The left edge of a switch card's circuit board needs a stiff side member, which also takes thrust from the card's ejector. Sizes in mm; x from the card's midline (left is negative), y from its front face, heights from the board's top.

- The board offers M3 fixings from above at (-195,139) and (-195,337).
- The ejector's tail lies against the member's outer face at x -202. Its M3 screws enter from outside at y 94 and 131, 14 up.
- The ejector can push rearwards with 280 N.
- The ejector's body ends at y 52. A rear bracket's side is at x -199.5.
- The board outside x -204 runs in a chassis groove and must stay clear.
- The next card is 38.5 above the board, and the board ends at y 437.
- 4,000 a year.

An upright plate gives the most stiffness for the little width there is. I use 2 mm galvanised steel, 29 mm high and 376 mm long, from y 54 to 430. Its inner face is at x -200 and clears the rear bracket by 0.5 mm. Laser and press brake need no special tool.

Two feet, 12 mm wide, fold inwards onto the board. Each stands in a notch 5 mm high with 1.5 mm free on either side, so the bend doesn't tear the plate. The screw hole is 7 mm from the outer face, which puts its edge 1.3 mm beyond the bend.

If the rail took all the thrust, each foot would carry 140 N. Over 7 mm, on a section 2 mm thick and 12 mm wide, that is 140 × 7 / 48 = 20 MPa. Two 4.2 mm holes take clinch nuts for the ejector's tail, since 2 mm of sheet is too thin for a good M3 thread.

The part in CadQuery (millimetres):

```python
"""Left rail.

x is measured from the outer face, which lies at the brief's x -202; y and z are as in the brief.
The heights in TAIL_SCREWS and COVER_SCREW count from DECK (7 mm) below the board's top.
"""

import cadquery as cq

M3_CLEAR = 3.4
CLINCH_D = 4.2
TRAY_L = 430
SLIT = 1.5
BOARD_Z = 4
BOARD_T = 3
DECK = BOARD_Z + BOARD_T
NECK_Y = 54
RAIL_T = 2
RAIL_H = 29
RAIL_Y = (NECK_Y, TRAY_L)
FEET = {-1: (139, 337), 1: (149, 325)}
FOOT_W, FOOT_L, FOOT_HOLE, RELIEF_H = 12, 11.5, 7, 5
TAIL_SCREWS, COVER_SCREW = [(94, 21), (131, 21)], (391, 24.5)
RAIL_NUTS = {-1: TAIL_SCREWS, 1: TAIL_SCREWS + [COVER_SCREW]}


def foot(y, t=RAIL_T, r=RAIL_T):
    """A bent foot centred on y, with inside bend radius r."""
    return (
        cq.Workplane("XZ", origin=(0, y, 0))
        .moveTo(-FOOT_L, 0)
        .lineTo(-(r + t), 0)
        .tangentArcPoint((0, r + t), relative=False)
        .lineTo(0, RELIEF_H)
        .lineTo(-t, RELIEF_H)
        .lineTo(-t, r + t)
        .tangentArcPoint((-(r + t), t), relative=False)
        .lineTo(-FOOT_L, t)
        .close()
        .extrude(FOOT_W / 2, both=True)
    )


side = -1

rail = (
    cq.Workplane("YZ")
    .moveTo(RAIL_Y[0], 0)
    .rect(RAIL_Y[1] - RAIL_Y[0], RAIL_H, centered=False)
    .extrude(-RAIL_T)
    .pushPoints([(y, 0) for y in FEET[side]])
    .rect(FOOT_W + 2 * SLIT, 2 * RELIEF_H)
    .cutBlind(-RAIL_T)
    .pushPoints([(y, z - DECK) for y, z in RAIL_NUTS[side]])
    .circle(CLINCH_D / 2)
    .cutBlind(-RAIL_T)
)
for y in FEET[side]:
    rail = rail.union(foot(y))

foot_holes = (
    cq.Workplane("XY")
    .pushPoints([(-FOOT_HOLE, y) for y in FEET[side]])
    .circle(M3_CLEAR / 2)
    .extrude(RAIL_T, both=True)
)
rail = rail.cut(foot_holes)

result = rail if side > 0 else rail.mirror("YZ")
```
